- Holds the motor of a spinning-disc spray atomizer, takes in the liquid and keeps it off the motor.
- Datum: disc axis and the motor's seat, z up.
- Motor: 28 mm across, standing on z = 0, with M3 threads at y = ±9.5 and a 7 mm shaft pointing down. Its two screws come up from the liquid space, each with a 7 mm sealing washer under its head.
- Carrier tube above: 47 mm outside, 42 mm bore, ending at z = 0. Its 2.9 mm fixing screws enter from ±y at z = 6.
- Hose of 8 mm bore and 11 mm outside comes down beside the carrier at x = 30 and is held by an ear clip.
- A separate funnel closes the liquid space from below at z = −9 and must be joined tight.
- The disc's 12 mm hub begins at z = −24.
- Up to 7 L/min of pesticide or fertiliser; shaft up to 15,000 rpm.
- 80,000 a year.

Liquid and motor share an axis, so the part is built round a dry tube. The tube surrounds the shaft and runs down to z = −22, 2 mm above the disc's hub. Liquid falls outside it. The bore narrows from 8.2 to about 7.7 mm, clear of the 7 mm shaft.

PP-GF30 resists the chemicals and can be welded to a funnel of the same material, which saves a seal.

A 3 mm deck separates the motor from the feed chamber. The chamber is round, with a bay reaching out under the hose. The hose stub is 8.5 mm at its root, a stretch fit, with a bore of about 6 mm; 7 L/min passes at roughly 4 m/s.

Above the deck, a 41.5 mm spigot enters the carrier. Two inner pads thicken its wall so that the side screws get about 6 mm of grip. Their pilot holes are drilled after moulding, which avoids two slides in the mould.

The model, in FreeCAD:

```python
"""Atomizer head. The motor's seat, z = 0 in the brief, lies at z = -172 here; z is up in both."""

import math
import FreeCAD as App
import Part
from FreeCAD import Vector

SIDES = (1, -1)
Y, Z = Vector(0, 1, 0), Vector(0, 0, 1)
CORNER_R = 1.2
LANCE_LOW = -172
LANCE_D = 47
HEAD_LOW = -181
FUNNEL_LOW = -194
FEED_X = 30
LANCE_SCREW_Z = -166
SMALL_MOTOR_SCREW = 9.5
DISC_SHAFT = 7
BARB_D = 8.3
BARB_BORE = 6
BARB_L = 12


def outline(corners, z=0.0, inset=0.0):
    """A closed wire at height z through the counter-clockwise corners (x, y) or (x, y, radius) of a convex shape, moved inward by inset."""
    ends = []
    for before, here, after in zip(corners[-1:] + corners[:-1], corners, corners[1:] + corners[:1]):
        p = Vector(here[0], here[1], z)
        a = (p - Vector(before[0], before[1], z)).normalize()
        b = (Vector(after[0], after[1], z) - p).normalize()
        turn = math.atan2(a.cross(b).z, a.dot(b))
        p = p + Z.cross(a + b) * (inset / (1 + a.dot(b)))
        if len(here) > 2:
            r = here[2] - inset
            back = r * math.tan(turn / 2)
            middle = p + (b - a).normalize() * (math.hypot(r, back) - r)
            ends.append((p - a * back, middle, p + b * back))
        else:
            ends.append((p,))
    edges = []
    for here, after in zip(ends, ends[1:] + ends[:1]):
        if len(here) > 1:
            edges.append(Part.Arc(*here).toShape())
        edges.append(Part.makeLine(here[-1], after[0]))
    return Part.Wire(edges)


def rect(w, h, r, at=(0, 0)):
    return [(at[0] + s * w / 2, at[1] + t * h / 2, r) for s, t in ((-1, -1), (1, -1), (1, 1), (-1, 1))]


def pad(corners, z0, z1, draft=1.0, inset=0.0):
    """An extrusion of the outline that narrows from z0 to z1 by the draft angle."""
    narrowed = inset + abs(z1 - z0) * math.tan(math.radians(draft))
    return Part.makeLoft([outline(corners, z0, inset), outline(corners, z1, narrowed)], True, True)


def boss(d, z0, z1, at=(0, 0), draft=1.0):
    """A round boss or core pin, d across at z0, that narrows toward z1."""
    h = abs(z1 - z0)
    wide, narrow = d / 2, d / 2 - h * math.tan(math.radians(draft))
    if z1 > z0:
        return Part.makeCone(wide, narrow, h, Vector(at[0], at[1], z0))
    return Part.makeCone(narrow, wide, h, Vector(at[0], at[1], z1))


def rounded(solid, z):
    """The solid with its edges at height z rounded."""
    return solid.makeFillet(CORNER_R, [e for e in solid.Edges if abs(e.CenterOfMass.z - z) < 0.01])


def drill(solid, holes):
    """Cuts the holes of a table, each with the drill's point."""
    tools = []
    for h in holes:
        at, along, r, deep = h["at"], h["along"], h["d"] / 2, h["depth"]
        shank = Part.makeCylinder(r, deep + 1, at - along, along)
        tools.append(shank.fuse(Part.makeCone(r, 0, 0.6 * r, at + along * deep, along)))
    return solid.cut(tools)


def teardrop(z0, z1, wall=0.0):
    """The plan of the feed chamber: round, with a bay under the hose."""
    bay = pad([(10, -14), (FEED_X + 7, -5, 5), (FEED_X + 7, 5, 5), (10, 14)], z0, z1, 2, wall)
    return boss(LANCE_D + 1 - 2 * wall, z0, z1, draft=2).fuse(bay).removeSplitter()


def feed_chamber(floor):
    """The chamber's hollow, from its seam up to a rounded roof at the height `floor`."""
    return rounded(teardrop(HEAD_LOW, floor, 2.4), floor)


HEAD_HOLES = [dict(at=Vector(0, s * 21, LANCE_SCREW_Z), along=Y * -s, d=2.3, depth=7) for s in SIDES]


def head_moulding():
    """Carries the motor, takes the hose, and keeps the shaft dry in a tube."""
    head = teardrop(LANCE_LOW, HEAD_LOW).cut(feed_chamber(LANCE_LOW - 3))
    head = head.multiFuse([
        boss(LANCE_D - 5.5, LANCE_LOW, LANCE_LOW + 10),
        boss(DISC_SHAFT + 4.6, LANCE_LOW - 2, FUNNEL_LOW),
        boss(BARB_D + 0.2, LANCE_LOW, LANCE_LOW + BARB_L, (FEED_X, 0), 0.6),
    ]).removeSplitter()
    # the pocket's seam lies under a screw pad
    pocket = rounded(boss(LANCE_D - 13.5, LANCE_LOW + 10, LANCE_LOW), LANCE_LOW).rotated(Vector(0, 0, 0), Z, 90)
    head = head.cut([
        pocket,
        boss(DISC_SHAFT + 1.2, LANCE_LOW, FUNNEL_LOW - 1, draft=0.6),
        boss(BARB_BORE + 0.3, LANCE_LOW - 3, LANCE_LOW + BARB_L, (FEED_X, 0), 0.6),
    ])
    head = head.multiFuse([pad(rect(7, 3.4, 1, (0, s * 16.2)), LANCE_LOW, LANCE_LOW + 10) for s in SIDES]).removeSplitter()
    return head.cut([Part.makeCylinder(1.6, 3, Vector(0, s * SMALL_MOTOR_SCREW, LANCE_LOW - 3)) for s in SIDES])


result = drill(head_moulding(), HEAD_HOLES)
Part.show(result)
```
